A drone's service port is an opening in its side wall, and rain must stay out of it in flight. Soldiers open it with gloves on and must not lose the cover.

Datum: centre of the port on the wall's outer face; x aft, y down, z outward.

- Port: 13 x 7 mm, corners R2, through a 1.6 mm wall.
- A 2.5 mm round hole at x -16, y 0 is there to keep the cover on the aircraft.
- A circuit board's edge stands 1.6 mm behind the wall's inner face.
- A USB-C plug must go in with the cover hanging open.
- Stays shut in flight by its own grip; opened by hand, without tools.
- -10 to +40 °C, rain, dust, sunlight. 1,000 a year.

Sealing, a hinge and a captive anchor can all come from one soft piece, so I press it in silicone, which stays supple in the cold.

The plug is 13.7 x 7.7 mm in a 13 x 7 mm port, so the wall squeezes its height by about a tenth. It reaches 0.6 mm past the wall, and a 0.5 mm chamfer leads it in. A 1.2 mm flange laps the port all round, by 1.5 mm at the top and 6.5 mm below. That lower part carries a fin 11 mm wide and 4.8 mm high, which gloved fingers can pinch.

A strap 2.5 mm wide runs to the anchor, 16 mm ahead, and bends aside while a plug is in. The anchor's head is 3.7 mm across and tapers, so it pushes through the 2.5 mm hole and stays there. It stands 1.3 mm behind the wall, short of the board at 1.6. The mould needs no slide for this undercut, because the rubber gives.

The part in FreeCAD (millimetres):

```python
"""Port cover. X runs aft and Y down. A fin to pinch stands under the plug, and a strap ties it to its anchor."""

import math
import FreeCAD as App
import Part
from FreeCAD import Vector

DRAFT = 1


def tan(degrees):
    return math.tan(math.radians(degrees))


WALL = 1.6
PORT_W = 13
PORT_H = 7
TETHER, ANCHOR_D = 16, 2.5  # from the port to its cover's anchor


def rounded_box(at, start, end, width, length, radius):
    """An upright block with rounded corners, centred on a point."""
    box = Part.makeBox(width, length, end - start, Vector(at[0] - width / 2, at[1] - length / 2, start))
    corners = [e for e in box.Edges if abs(e.Vertexes[0].Z - e.Vertexes[1].Z) > 1e-6]
    return box.makeFillet(radius, corners)


def peg(at, start, end, d, draft=0):
    """A round boss or core pin: d across at its start, and narrowing by the draft toward its end."""
    base = Vector(at[0], at[1], start)
    axis = Vector(0, 0, end - start)
    length = abs(end - start)
    if draft:
        return Part.makeCone(d / 2, d / 2 - length * tan(draft), length, base, axis)
    return Part.makeCylinder(d / 2, length, base, axis)


def pad(at, start, end, width, length, draft=0):
    """A rectangular rib or pocket, drafted like a peg."""
    rims = []
    for z, less in ((start, 0), (end, abs(end - start) * tan(draft))):
        x, y = width / 2 - less, length / 2 - less
        corners = [Vector(at[0] + i * x, at[1] + j * y, z) for i, j in ((-1, -1), (1, -1), (1, 1), (-1, 1))]
        rims.append(Part.makePolygon(corners + corners[:1]))
    return Part.makeLoft(rims, True, True)


plate = rounded_box((0, 2.5), 0, 1.2, PORT_W + 4, PORT_H + 8, 3)
strap = Part.makeBox(TETHER, 2.5, 1.2, Vector(-TETHER, -1.25, 0))
anchor = Part.makeCylinder(ANCHOR_D, 1.2, Vector(-TETHER, 0, 0))

bottom = -WALL - 0.6
plug = rounded_box((0, 0), bottom, 0, PORT_W + 0.7, PORT_H + 0.7, 2.3)  # the port squeezes its height by a tenth
plug = plug.makeChamfer(0.5, [e for e in plug.Edges if abs(e.CenterOfMass.z - bottom) < 1e-4])

fin = pad((0, PORT_H + 1.5), 1.2, 6, 11, 2, DRAFT)
pegs = [peg((-TETHER, 0), 0, -WALL, ANCHOR_D + 0.2), peg((-TETHER, 0), -WALL, -WALL - 1.3, ANCHOR_D + 1.2, 30)]

result = plate.multiFuse([strap, anchor, plug, fin] + pegs).removeSplitter()
Part.show(result)
```
